Design the notice for a gear reducer's painted steel cover, where people see it from above. It goes on by hand, after the cover's screws and plugs are in. 1,000 a year.

Positions are in mm from the cover's centre, x along its 286 length and y across its 122 width.

- The cover has a raised panel, 5 high. Its sides slope at 25° between y = ±27 and ±38, with bends of 12 to 15 radius.
- Screw heads with 16.4 flanges stand at x = 0 and 66.5, y = ±49.
- Filler plugs sit in 20 diameter welded inserts at x = −3 and 86, y = 0.
- The notice goes between these two pairs of screws and needs at least 40 cm² of print area.
- The oil below reaches 95 °C, and drops of it may fall on the notice during filling.

The flat top of the panel is too short for 40 cm² of print between the screws, so the label runs across the panel and down both slopes. It covers 96 mm of the cover's width and is about 98 mm long when flat. Each end lies nearly 8 mm beyond the lower bend, so the ends stick to a flat surface.

The screw flanges set the width. They leave 66.5 − 16.4 = 50.1 mm between them. A 49 mm label centred at x = 33.25 leaves 0.55 mm of that on each side. Its ends stop at y = ±48, just short of the flanges' widest point, and its corners are rounded, so the true gap to each flange is 1.2 mm. It clears the nearer filler insert by 1.75 mm.

PET film withstands the warm cover and drops of oil. At 0.2 mm thick it follows the bends easily: on the 12 mm radius its surface stretches by only 0.1 / 12 = 0.8%. It is die-cut flat and smoothed down by hand. The corners have a 3 mm radius, because a sharp corner would peel first.

The part in build123d (millimetres):

```python
"""Label, drawn with its middle at x = 0; on the cover that is x = 33.25. z = 0 is the cover's lower face."""

import math
from build123d import *

DOWN = (Align.CENTER, Align.CENTER, Align.MAX)
FACE_Y = 61
COVER_T = 3
COVER_X = 143
PANEL_X, PANEL_Y, PANEL_R, PANEL_H, PANEL_SLOPE, PANEL_BEND = 111.5, 37, 24, 5, 25, 12
LABEL_W = 49
LABEL_L = 96
LABEL_T = 0.2
LABEL_R = 3


def cover_form(lift):
    """All that lies under the cover's lower face (lift 0), or under a face that much above it."""
    grow = lift * math.tan(math.radians(PANEL_SLOPE / 2))
    with BuildPart() as form:
        with Locations((0, 0, lift)):
            Box(2 * COVER_X + 40, 2 * FACE_Y + 40, 20 + lift, align=DOWN)
        with BuildSketch(Plane.XY.offset(lift)):
            RectangleRounded(2 * (PANEL_X + grow), 2 * (PANEL_Y + grow), PANEL_R + grow)
        extrude(amount=PANEL_H, taper=90 - PANEL_SLOPE)
        fillet(form.faces().filter_by(Axis.Z).sort_by(Axis.Z)[1].inner_wires()[0].edges(), PANEL_BEND + COVER_T - lift)
        fillet(form.faces().sort_by(Axis.Z)[-1].edges(), PANEL_BEND + lift)
    return form.part


with BuildPart() as label:
    with BuildSketch():
        RectangleRounded(LABEL_W, LABEL_L, LABEL_R)
    extrude(amount=2 * (COVER_T + PANEL_H))
    add(cover_form(COVER_T + LABEL_T), mode=Mode.INTERSECT)
    add(cover_form(COVER_T), mode=Mode.SUBTRACT)

result = label.part
```
